Guides cooling air over a server board with two processors. Datum: board top, centre line, and the line through both processors; air flows along +y. Sizes in mm.

- Heat sinks at x = ±101: bases 76.2 wide; fins 74.1 wide, from y = -42 to 42, tops 69.8 up.
- Memory modules at x = ±4.5 and ±197.5, from y = -61 to 73, 33.3 high, in slots 6.3 wide. Other board areas here carry parts up to 6 high.
- Air must go through fins and past the modules, not round them.
- Board edges at ±206, with a notch in each, 3.5 deep and 12 long, centred at y = -30. Cables run outside ±208.
- The surface above is 75.1 up on lower boards; on upper ones, 75.8 in the middle and 76.4 at the sides.
- Lifts off by hand. Flame-retardant, air to 55 °C.
- 6,000 a year.

Air takes the easy way, over and beside the fins, so both ways are narrowed by one moulding in PC-ABS V0. Still open are the cables' gap at each side, at least 1.2 mm over the plate and up to 7.5 mm under the dam.

The top is a 2.4 mm plate, 411 x 102 mm, 71.5 mm up. It clears the fins by 1.7 mm. A dam hangs from it 4 mm behind the fins' front edge and fills the width between the legs except for 78.2 mm at each sink. It stops 7.5 mm up, above the low parts. Openings that reach 34.75 mm up let the modules through with air beside them.

A leg at each side stands on the board, and its toe drops 3.5 mm through the notch. There are no fasteners. The toes and the surface above hold it on lower boards, where it can rise about 1.2 mm. On upper boards one side could rise 2.5 mm, which would lift a 2 mm toe 0.5 mm clear of the notch; at 3.5 mm, 1 mm stays in. The board is 2.4 mm thick, so the toes reach 1.1 mm below it, where 5.8 mm is free. The hold is still to be tested.

Everything points down from the plate, so the mould opens straight. Draft of 0.5 degrees thins the legs from 2.6 to about 1.35 mm at the board.

CAD program (CadQuery, mm):

```python
"""Air baffle. z = 0 is the board's top, x = 0 its centre line; the line through both processors is at y = 360."""

import cadquery as cq

SIDES = (-1, 1)
CPU_X = 101
CPU_Y = 360
SKIM = 0.1
SINK = (76.2, 116, 7.938 - SKIM)
FINS = (42, 84, 54)
DIMM = (1.27, 133.35, 31.25)
DIMM_SLOT = (6.3, 142, 6)
DIMM_X = [c * CPU_X + s * (44 + 7.5 * k) for c in SIDES for s in SIDES for k in range(8)]
FITTED_DIMMS = DIMM_X[7::8]
BAFFLE_Z, BAFFLE_T, BAFFLE_LEG = 71.5, 2.4, (204, 330)

(x, y), dam = BAFFLE_LEG, CPU_Y - FINS[1] / 2 + 4
clear = SINK[0] / 2 + 1
under = cq.Workplane("XY", origin=(0, 0, BAFFLE_Z))

# top plate
y0, y1 = y - 22, CPU_Y + 50
plate = (
    under.center(0, (y0 + y1) / 2)
    .rect(2 * x + 3, y1 - y0)
    .extrude(BAFFLE_T)
    .edges("|Z")
    .fillet(2)
)

# dam, with gaps that the sinks pass through
inner, outer = CPU_X - clear, CPU_X + clear
dam_wall = (
    under.center(0, dam + BAFFLE_T / 2)
    .pushPoints([(s * (outer + x) / 2, 0) for s in SIDES])
    .rect(x - outer, BAFFLE_T)
    .moveTo(0, 0)
    .rect(2 * inner, BAFFLE_T)
    .extrude(DIMM_SLOT[2] + 1.5 - BAFFLE_Z, taper=0.5)
)
part = plate.union(dam_wall)

# openings for the fitted memory
for u in FITTED_DIMMS:
    opening = (
        cq.Workplane("XY")
        .center(u, dam)
        .rect(12, 12)
        .extrude(DIMM[2] + 3.5, taper=0.5)
    )
    part = part.cut(opening)

# legs, each with a tab below that stays in its notch if the side rises 2.5
for depth, (y0, y1) in ((0, (y - 16, y + 70)), (-3.5, (y - 5.5, y + 5.5))):
    legs = (
        under.pushPoints([(s * x, (y0 + y1) / 2) for s in SIDES])
        .rect(2.6, y1 - y0)
        .extrude(depth - BAFFLE_Z, taper=0.5)
    )
    part = part.union(legs)

result = part
```
